On a quadcopter's nose, this right-hand cheek holds the flight camera, a tilting hoop and the roof's front corner, and it takes crash blows. With x aft of the hoop's pivot, y from the craft's centre plane and z from the floor plate, it faces a standoff end at y 11.5 (M3 screw at x 0, z 4.5), a 2 mm link inside it at the camera's M2 screw (x 22, z 14), M3 floor screws at x 20.5 and 49 that enter by 4 mm, and an M3 roof screw at x 49, z 22 that enters by 6 mm, these three at y 15.25. The hoop fills y 11.5 to 13.5 within 6.5 mm of the pivot and reaches out to y 13.5 at its tail, where an M3 screw at (36.5, 14.5) must clamp it against 5.3 N anywhere within 6 degrees either way; 500 a year.

Crash blows and often-used threads decide the material. Titanium grade 2 stretches further than 7075 before it tears, and it is far lighter than steel. I mill it from plate.

Most of the cheek is a 4 mm slab from y 11.5 to 15.5. The foot rail and the rear post grow to 6.5 mm, out to y 18, so that the M3 threads at y 15.25 have metal all round. The rear post is notched into two tapped lugs, 6.5 and 7 mm high, one for the floor screw and one for the roof.

The front floor hole is blind, with a 6.2 mm pilot. A foot 6.5 mm high, as at the rear, would leave 0.3 mm over it, so I make it 8 mm high there.

Recesses 2 mm deep take the hoop at pivot and tail, so it can be laid in from the side. The clamp slot is an arc about the pivot, 3.2 mm wide, and its ends are the tilt stops.

The model, in FreeCAD:

```python
"""Right bracket, placed as in the craft: x runs aft with the hoop's pivot at -99.5, y starts at the centre plane, and the floor plate's top is at z 7."""

import math
import FreeCAD as App
import Part
from FreeCAD import Vector

M3 = 3
M2_CLEAR = 2.2
M3_CLEAR = 3.2
LEAD_IN = 0.3
FOOT_T = 3
MAIN_T = 4
BAY_H = 22
DECK_Z = FOOT_T + MAIN_T
ROOF_Z = DECK_Z + BAY_H
POST_THREAD = 7
POST_Y = 15.25
FRONT_POST_X = -50.5
STANDOFF_L = 23
CAGE_X, CAGE_Z = -99.5, 11.5  # the hoop's pivot, on the front standoff
CAGE_LAP = 13.5
CAGE_OUT = 15.5
BRACKET_OUT = 18
BRACKET_IN = STANDOFF_L / 2
BRACKET_REAR_X, BRACKET_POST_X, BRACKET_RAIL_X, BRACKET_RAIL_Z = -47, -57.5, -83, 13.5
BRACKET_BOLT_X, BRACKET_THREAD, BRACKET_CHEEK_X, BRACKET_NOTCH_X = -79, 5, -71, -54.5
BRACKET_PILOT, BRACKET_BOSS_Z = 6.2, 15  # depth of the front bolt's blind hole, and top of the rail that covers it
LAP_R = 6.5  # the hoop lies inside the bracket at pivot and tail, so that both are laid on from the side
CLAMP_X, CLAMP_Z, CAGE_SWING = -63, 21.5, 6  # clamp screw in its curved slot
CLAMP_R = math.hypot(CLAMP_X - CAGE_X, CLAMP_Z - CAGE_Z)
CLAMP_ANGLE = math.degrees(math.atan2(CLAMP_Z - CAGE_Z, CLAMP_X - CAGE_X))
CAMERA_X = -77.5
CAMERA_Z = 21


def rounded(corners, y, depth):
    """A prism from (x, z, corner radius), anticlockwise, that runs from y towards the centre plane."""
    points = [Vector(c[0], y, c[1]) for c in corners]
    starts, ends, arcs = [], [], []
    for i, corner in enumerate(corners):
        p, radius = points[i], corner[2]
        if not radius:
            starts.append(p)
            ends.append(p)
            arcs.append(None)
            continue
        back = (points[i - 1] - p).normalize()
        ahead = (points[(i + 1) % len(points)] - p).normalize()
        half = back.getAngle(ahead) / 2
        reach = radius / math.tan(half)
        start, end = p + back * reach, p + ahead * reach
        middle = p + (back + ahead).normalize() * (radius / math.sin(half) - radius)
        starts.append(start)
        ends.append(end)
        arcs.append(Part.Arc(start, middle, end).toShape())
    edges = []
    for i in range(len(points)):
        if arcs[i]:
            edges.append(arcs[i])
        edges.append(Part.LineSegment(ends[i], starts[(i + 1) % len(points)]).toShape())
    return Part.Face(Part.Wire(edges)).extrude(Vector(0, -depth, 0))


def side_hole(x, z, radius, y, depth):
    """A cylinder that runs from y towards the centre plane."""
    return Part.makeCylinder(radius, depth, Vector(x, y, z), Vector(0, -1, 0))


def lead_in(d, mouth, direction):
    """The countersink at the mouth of a hole that runs along direction."""
    return Part.makeCone(d / 2 + LEAD_IN, d / 2, LEAD_IN, mouth, direction)


def bracket_outline(y, depth):
    """The bracket from the side, in x and z."""
    lug = CAGE_Z - DECK_Z
    return rounded([
        (CAGE_X - lug, DECK_Z, 4.4), (BRACKET_REAR_X, DECK_Z, 0), (BRACKET_REAR_X, BRACKET_RAIL_Z, 1),
        (BRACKET_NOTCH_X, BRACKET_RAIL_Z, 2.1), (BRACKET_NOTCH_X, ROOF_Z - POST_THREAD, 2.1), (BRACKET_REAR_X, ROOF_Z - POST_THREAD, 1),
        (BRACKET_REAR_X, ROOF_Z, 0), (-68.2, ROOF_Z, 3), (-66.4, BRACKET_RAIL_Z - 2.5, 2.1), (-73, BRACKET_RAIL_Z - 2.5, 2.1),
        (CAMERA_X + 3.8, CAMERA_Z + 3.5, 3.2), (CAMERA_X - 3.2, CAMERA_Z + 3.5, 3.2), (-85.5, 11, 4), (-92.5, 11, 3),
        (CAGE_X + 2.5, CAGE_Z + lug, 3), (CAGE_X - lug, CAGE_Z + lug, 4.4)], y, depth)


def bracket_pads(y, depth):
    """Where the bracket keeps its whole thickness: the foot rail and the post under the top plate."""
    return rounded([
        (BRACKET_RAIL_X, 0, 0), (BRACKET_REAR_X + 5, 0, 0), (BRACKET_REAR_X + 5, ROOF_Z + 5, 0),
        (BRACKET_POST_X, ROOF_Z + 5, 0), (BRACKET_POST_X, BRACKET_RAIL_Z, 2.1), (BRACKET_CHEEK_X, BRACKET_RAIL_Z, 0),
        (BRACKET_CHEEK_X, BRACKET_BOSS_Z, 0), (BRACKET_RAIL_X, BRACKET_BOSS_Z, 2)], y, depth)


def bracket_pocket(y, depth):
    """Room on the inner face for the hoop's tail."""
    return rounded([
        (BRACKET_CHEEK_X, BRACKET_RAIL_Z, 2.1), (BRACKET_POST_X, BRACKET_RAIL_Z, 2.1),
        (BRACKET_POST_X, ROOF_Z + 5, 0), (BRACKET_CHEEK_X, ROOF_Z + 5, 0)], y, depth)


def clamp_slot(y, depth):
    def polar(radius, angle):
        a = math.radians(angle)
        return Vector(CAGE_X + radius * math.cos(a), y, CAGE_Z + radius * math.sin(a))

    def along(angle):
        a = math.radians(angle)
        return Vector(-math.sin(a), 0, math.cos(a))

    half = M3_CLEAR / 2
    inner, outer = CLAMP_R - half, CLAMP_R + half
    low, high = CLAMP_ANGLE - CAGE_SWING, CLAMP_ANGLE + CAGE_SWING
    edges = [
        Part.Arc(polar(outer, low), polar(outer, CLAMP_ANGLE), polar(outer, high)).toShape(),
        Part.Arc(polar(outer, high), polar(CLAMP_R, high) + along(high) * half, polar(inner, high)).toShape(),
        Part.Arc(polar(inner, high), polar(inner, CLAMP_ANGLE), polar(inner, low)).toShape(),
        Part.Arc(polar(inner, low), polar(CLAMP_R, low) - along(low) * half, polar(outer, low)).toShape(),
    ]
    return Part.Face(Part.Wire(edges)).extrude(Vector(0, -depth, 0))


bracket = bracket_outline(CAGE_OUT, CAGE_OUT - BRACKET_IN)
pads = bracket_outline(BRACKET_OUT, BRACKET_OUT - CAGE_OUT).common(bracket_pads(BRACKET_OUT, BRACKET_OUT - CAGE_OUT))
bracket = bracket.fuse(pads).removeSplitter()

up, down = Vector(0, 0, 1), Vector(0, 0, -1)
cuts = [
    bracket_pocket(CAGE_LAP, CAGE_LAP - BRACKET_IN),
    side_hole(CAGE_X, CAGE_Z, LAP_R, CAGE_LAP, CAGE_LAP - BRACKET_IN),
    clamp_slot(BRACKET_OUT, BRACKET_OUT),
    side_hole(CAGE_X, CAGE_Z, M3_CLEAR / 2, BRACKET_OUT, BRACKET_OUT),
    side_hole(CAMERA_X, CAMERA_Z, M2_CLEAR / 2, BRACKET_OUT, BRACKET_OUT),
    Part.makeCylinder(M3 / 2, BRACKET_THREAD, Vector(BRACKET_BOLT_X, POST_Y, DECK_Z)),
    Part.makeCylinder((M3 - 0.5) / 2, BRACKET_PILOT, Vector(BRACKET_BOLT_X, POST_Y, DECK_Z)),
]
for z in (DECK_Z, ROOF_Z):
    cuts.append(Part.makeCylinder(M3 / 2, 2 * POST_THREAD + 1, Vector(FRONT_POST_X, POST_Y, z - POST_THREAD - 0.5)))
cuts.append(lead_in(M3, Vector(FRONT_POST_X, POST_Y, ROOF_Z), down))
for x in (BRACKET_BOLT_X, FRONT_POST_X):
    cuts.append(lead_in(M3, Vector(x, POST_Y, DECK_Z), up))
for cut in cuts:
    bracket = bracket.cut(cut)

result = bracket.removeSplitter()
Part.show(result)
```
